- Removable back of a robot's torso; a technician takes it off to reach the electronics.
- Datum: vertical axis and floor; sizes in mm.
- Outer form mirrors the front shell, which it meets on the plane through the axis: 173 deep at height 306, 136 deep at the side seams, 157 either side.
- Frame: flat faces 115 behind the axis, M4 nuts 106 either side at heights 284 and 440.
- Above it a collar, below it a round skirt.
- Stop button: 16 mm threaded body with panel nut, 30 mm head, near height 490, struck by hand.
- Rocker switch (cut-out 19 × 12.7) and 8 mm charging jack near height 280; neither may stick out.
- Presence sensor at 447 behind a 17 mm cap; compass at 396. Both boards have screws 18 either side.
- Docking receivers at 234 behind a 122 × 19 window; board screws 70 either side, 132 behind the axis.
- No fan inside.
- 3,000 a year.

The switch, jack, stop button and fixing screws all face backward, so this is one ABS moulding, 2.8 mm thick, that draws straight backward.

Four wells run in from the skin to the frame's nuts. The screw heads sit deep inside them, and four screws free the whole back.

A panel nut needs flat ground, and the skin curves at the stop button. A round pad, 34 mm across with its face 164 mm behind the axis, gives it a flat seat and stands it proud, where a hand finds it. The switch and jack do the opposite: they sit in a recess of 64 × 28 mm whose floor is 158 mm behind the axis, about 14 mm under the skin, so nothing catches. Both floors are 2 mm thick.

The sensor boards screw to bosses that grow from the wall, and the presence cap has a flat ring to seat on. Six slots of 70 × 3 mm let warm air out, about 12 cm² in all.

The part in CadQuery (millimetres):

```python
"""Rear shell. It is drawn like the front shell, with its outside toward -y, from the robot's vertical axis and the floor; a half turn about that axis puts it in its place."""

import math
import cadquery as cq

WALL, SEAM = 2.8, 0.3  # moulded shells and the gap between them
PILOT = {2.9: 2.3, 3.5: 2.8, 4.2: 3.3}  # holes for thread-forming screws
CLEAR = {2.9: 3.4, 3: 3.4, 3.5: 4, 4: 4.5, 4.2: 4.7, 6: 6.4}
SKIRT_Z = 101
SKIRT = [(190.5, SKIRT_Z), (180, 118), (165, 137), (146, 155), (120, 171)]
TORSO = [(0, 173, 306, 608, 108, 4, 3.2), (60, 168, 301, 607, 114, 6, 3.1), (100, 159, 294, 602, 126, 11, 3.1), (130, 149, 286, 593, 139, 16, 3.1),
         (146, 142, 281, 581, 146, 19, 3.3), (157, 136, 276, 564, 150, 20, 3.5), (163, 132, 273, 552, 152, 20, 3.6)]
BELLY, RIDGE = 2.15, 0.03  # fullness below the belly; draft toward the seam
SIDE_X = 157
BIB = (138.5, 80, 3.1)  # half width, drop, fullness
RIM_Z = 595
DOME_Z = 447
DOME_D = 17
WINDOW_Z = 396
WINDOW_BEVEL = 0.7  # round the hole for the presence cap
DOCK_Z, DOCK_SLOT = 234, (122, 19)
DOCK_Y = 132
DOCK_SCREW = 70
MODULE_SCREW = 18
MODULE_GAP = 9
PORT_Z, PORT_Y, PORT, PORT_PITCH = 280, 158, (64, 28), 14  # switch and jack
STOP_Z, STOP_Y, STOP_D, STOP_PAD = 488, 164, 16, 34  # the stop button stands proud of the upper back
VENT, VENT_ZS = (70, 3), range(330, 371, 8)
FLANGE_Y = 115
FLANGE_X = 106
REAR_ZS = (284, 440)
X, Y, Z = cq.Vector(1, 0, 0), cq.Vector(0, 1, 0), cq.Vector(0, 0, 1)


def sin(angle):
    return math.sin(math.radians(angle))


def cos(angle):
    return math.cos(math.radians(angle))


def peg(at, way, length, d, draft=0):
    """A round post or hole, d across at its start, that widens by the draft."""
    at = cq.Vector(at)
    if draft:
        solid = cq.Solid.makeCone(d / 2, d / 2 + length * math.tan(math.radians(draft)), length, at, way)
    else:
        solid = cq.Solid.makeCylinder(d / 2, length, at, way)
    return cq.Workplane(obj=solid)


def pilot(at, way, length, screw):
    """A blind hole for a thread-forming screw, tapered for its core pin."""
    return peg(at, way, length, PILOT[screw], -0.55)


def beside(points, depth):
    """A curve that runs at that depth to the left of the given one."""
    curve = cq.Edge.makeSpline([cq.Vector(*p, 0) for p in points])
    return [(curve.positionAt(k / 10) + Z.cross(curve.tangentAt(k / 10)) * depth).toTuple()[:2] for k in range(11)]


def well(at, way, length, share):
    """A screw well whose seat lies at that point: its outside (share 0), or its hollow (share 1)."""
    return peg(cq.Vector(at) + way * (WALL * share), way, length, 14.4 - 4.4 * share, 1)


def smooth(table, x):
    """The row at x of a table, on curves that pass through its rows."""
    k = max(0, min(len(table) - 2, sum(row[0] <= x for row in table) - 1))
    a, b, before, after = table[k], table[k + 1], table[max(k - 1, 0)], table[min(k + 2, len(table) - 1)]
    h = b[0] - a[0]
    t = (x - a[0]) / h

    def slope(p, q, r, i):
        u, v = q[0] - p[0], r[0] - q[0]
        return ((q[i] - p[i]) / u * v + (r[i] - q[i]) / v * u) / (u + v) if u and v else (r[i] - p[i]) / (u + v)

    return [(1 + 2 * t) * (1 - t) ** 2 * a[i] + t * (1 - t) ** 2 * h * slope(before, a, b, i) + t * t * (3 - 2 * t) * b[i] + t * t * (t - 1) * h * slope(a, b, after, i)
            for i in range(1, len(a))]


def root(f, a, b):
    """Where f changes its sign between a and b."""
    first = f(a) > 0
    for _ in range(24):
        a, b = ((a + b) / 2, b) if (f((a + b) / 2) > 0) == first else (a, (a + b) / 2)
    return a


def oval(turn, n):
    """A point of the unit oval of fullness n: 2 is a circle."""
    k = (abs(sin(turn)) ** n + abs(cos(turn)) ** n) ** (-1 / n)
    return k * sin(turn), k * cos(turn)


def under(point, u, v, depth):
    """The point at that depth under the skin point(u, v)."""
    inward = (point(u + 0.01, v) - point(u - 0.01, v)).cross(point(u, v + 0.01) - point(u, v - 0.01)).normalized()
    return point(u, v) + inward * depth


def level(point, u, v, depth, axis, at):
    """The same, where it crosses the plane at that value of that axis; u is a first guess."""
    for _ in range(3):
        a, b = (under(point, w, v, depth).dot(axis) for w in (u, u + 0.01))
        u += (at - a) * 0.01 / (b - a)
    p = under(point, u, v, depth)
    return p + axis * (at - p.dot(axis))


TORSO_ROWS = [(-r[0], *r[1:]) for r in TORSO[:0:-1]] + TORSO
TURNS = [-4, 2, 8, 15, 22, 29, 36, 43, 50, 57, 64, 72, 80, 88, 96, 105, 114, 123, 132, 141, 150, 159, 168, 176, 184]


def torso_point(x, turn):
    """The torso's skin at x; turn runs from 0 (top) over the front to 180 (bottom)."""
    depth, mid, top, bottom, lean, full = smooth(TORSO_ROWS, x)
    out, up = oval(turn, full if cos(turn) > 0 else BELLY)
    y = (depth - lean * max(up, 0) ** 1.6) * out
    return cq.Vector(x, -y, mid + up * ((top - mid if up > 0 else mid - bottom) - RIDGE * y))


def chest_y(x, z):
    return torso_point(x, root(lambda turn: torso_point(x, turn).z - z, 0, 180)).y


def torso_body(depth=0):
    """The front half of the torso, or what lies that deep under its skin; it runs on past its seams."""
    stations = [(SIDE_X + 1.5 + depth / 4) * math.sin(k / 11) / math.sin(1) for k in range(-11, 12)]
    sections = []
    for x in stations:
        points = [level(torso_point, x, turn, depth, X, x) for turn in TURNS]
        sections.append(cq.Wire.assembleEdges([cq.Edge.makeLine(points[-1], points[0]),
                                               cq.Edge.makeSpline(points, parameters=list(range(len(points))))]))
    return cq.Workplane(obj=cq.Solid.makeLoft(sections))


def bib(grow):
    """The opening for the collar, right through the torso."""
    half, drop, n = BIB
    line = [((half + grow) * s, RIM_Z + 1 - (drop + grow) * c) for s, c in (oval(turn, n) for turn in range(-90, 91, 5))]
    return (cq.Workplane("XZ")
            .spline(line, parameters=list(range(len(line))))
            .lineTo(half + grow, RIM_Z + 60)
            .lineTo(-half - grow, RIM_Z + 60)
            .close()
            .extrude(260))


def skirt_body(depth=0):
    """The skirt as a solid, or what lies that deep under its skin."""
    line = beside(SKIRT, depth)
    return (cq.Workplane("XZ")
            .moveTo(0, SKIRT_Z - 20)
            .lineTo(line[0][0], SKIRT_Z - 20)
            .lineTo(*line[0])
            .spline(line[1:], parameters=list(range(len(line))), includeCurrent=True)
            .lineTo(0, line[-1][1])
            .close()
            .revolve(360, (0, 0, 0), (0, 1, 0)))


def seat_y(z):
    """The flat seat behind a round window at that height."""
    return round(chest_y(0, z), 1) + 4.6


def torso_half():
    half = cq.Workplane().box(2 * SIDE_X, 200 - SEAM / 2, 700, centered=(True, False, False)).translate((0, -200, 0))
    return torso_body().intersect(half).cut(torso_body(WALL)).cut(bib(0.4)).cut(skirt_body(-0.5))


def module_spots(z):
    return [(x, seat_y(z) + MODULE_GAP, z) for x in (-MODULE_SCREW, MODULE_SCREW)]


DOCK_SPOTS = [(x, -DOCK_Y, DOCK_Z) for x in (-DOCK_SCREW, DOCK_SCREW)]
REAR_SPOTS = [(x, -FLANGE_Y, z) for x in (-FLANGE_X, FLANGE_X) for z in REAR_ZS]


def port_pocket(share):
    """The recess for switch and jack: its outside (share 0) or its hollow (share 1)."""
    def size(grow):
        return cq.Sketch().rect(PORT[0] + 2 * grow, PORT[1] + 2 * grow).vertices().fillet(6 + grow)

    grow, y = 2.4 * (1 - share), -PORT_Y + 2 * (1 - share)
    return (cq.Workplane("XZ", origin=(0, y, PORT_Z))
            .placeSketch(size(grow), size(grow + 2).moved(cq.Location(cq.Vector(0, 0, y + PORT_Y + 40))))
            .loft(ruled=True))


def stop_pad(share):
    """The pad for the stop button: its outside (share 0) or its hollow (share 1)."""
    return peg((0, 2 * share - STOP_Y, STOP_Z), Y, 24, STOP_PAD - 5 * share, 3)


# the recess, and a ring with a flat face for the window's flange
bosses = port_pocket(0).union(peg((0, seat_y(DOME_Z), DOME_Z), -Y, 6, DOME_D + 5))

# the window's hole with its bevel
holes = (peg((0, seat_y(DOME_Z) + 1, DOME_Z), -Y, 12, DOME_D + 0.1)
         .union(peg((0, chest_y(0, DOME_Z) + WINDOW_BEVEL, DOME_Z), -Y, 3, DOME_D + 0.1, 45)))

# screw bosses and wells
for p in module_spots(DOME_Z) + module_spots(WINDOW_Z) + DOCK_SPOTS:
    bosses = bosses.union(peg(p, -Y, 60, 2 * 2.9 - 0.4, 0.5))
    holes = holes.union(pilot(p, -Y, p[1] - chest_y(p[0], p[2]) - 3.2, 2.9))
for p in REAR_SPOTS:
    bosses = bosses.union(well(p, -Y, 60, 0))
    holes = holes.union(well(p, -Y, 60, 1)).union(peg(p, -Y, 4, CLEAR[4]))

# dock slot and vents
holes = holes.union(cq.Workplane("XZ", origin=(0, -130, DOCK_Z)).slot2D(*DOCK_SLOT).extrude(70))
holes = holes.union(cq.Workplane("XZ", origin=(0, -160, 0)).pushPoints([(0, z) for z in VENT_ZS]).slot2D(*VENT).extrude(20))

# switch, jack and stop button
holes = (holes.union(port_pocket(1))
         .union(cq.Workplane(origin=(PORT_PITCH, -PORT_Y + 1, PORT_Z)).box(19, 4, 12.7))  # rocker switch 19 x 12.7
         .union(peg((-PORT_PITCH, -PORT_Y - 1, PORT_Z), Y, 4, 8.2))
         .union(stop_pad(1))
         .union(peg((0, -STOP_Y - 1, STOP_Z), Y, 4, STOP_D + 0.2)))

core = torso_body(WALL / 2)
shell = torso_half().union(bosses.intersect(core)).union(stop_pad(0).cut(core)).cut(holes)

result = shell
```
